Every pivot of a small excavator's arm turns on a pair of these plain bearings, one pressed into each end of a steel boss.

- Boss bore: 32 H6. The shortest boss is 62 mm long, and a grease hole enters at its middle.
- Pin: 24.95 h6, ground 42CrMo4 steel, standing still.
- The fork's cheeks stand 3 mm from each end of the boss and must not rub on it.
- Load on one bearing: up to 15 kN, with slow swinging motion.
- Greased by hand; mud and grit outside.
- Must be replaceable when worn.
- 1,440 a year.

Slow swinging under high load, with grit about, suits greased phosphor bronze on a ground steel pin: the bronze wears and is cheap to replace.

The sleeve goes 25 mm into the boss. Two of them leave 12 mm between their ends in the shortest boss, where the grease enters. With the flange the bore is 27.5 mm long, so the pressure is 15,000 / (25 × 27.5) = 22 MPa.

The flange is 44 mm across and 2.5 mm thick. It fills the 3 mm gap but for 0.5 mm, so the cheeks run on bronze.

The outside is 32.06 mm for a firm press fit. That squeezes the bore by about 0.04 mm, so I turn it to 25.1 H7, and some 0.11 mm of running play remains for grease. Chamfers of 0.5 mm lead the sleeve into the boss and the pin into the bore. Cored bar saves most of the bronze that drilling would waste.

CAD program (OpenSCAD, mm):

```openscad
// Bush.

$fn = 96;

LEAD_IN = 0.5;
BUSH_D = 32;
BUSH_L = 25;
BUSH_FLANGE = [44, 2.5];
BUSH_PRESS = 0.06;
BUSH_BORE = 25.1;  // closes by 0.04 as the bush is pressed in

module bush() {
    r = (BUSH_D + BUSH_PRESS) / 2;
    bore_r = BUSH_BORE / 2;

    rotate_extrude()
        polygon([
            [bore_r, -BUSH_L],
            [r - LEAD_IN, -BUSH_L],
            [r, -BUSH_L + LEAD_IN],
            [r, 0],
            [BUSH_FLANGE[0] / 2, 0],
            [BUSH_FLANGE[0] / 2, BUSH_FLANGE[1]],
            [bore_r + LEAD_IN, BUSH_FLANGE[1]],
            [bore_r, BUSH_FLANGE[1] - LEAD_IN]
        ]);
}

bush();
```
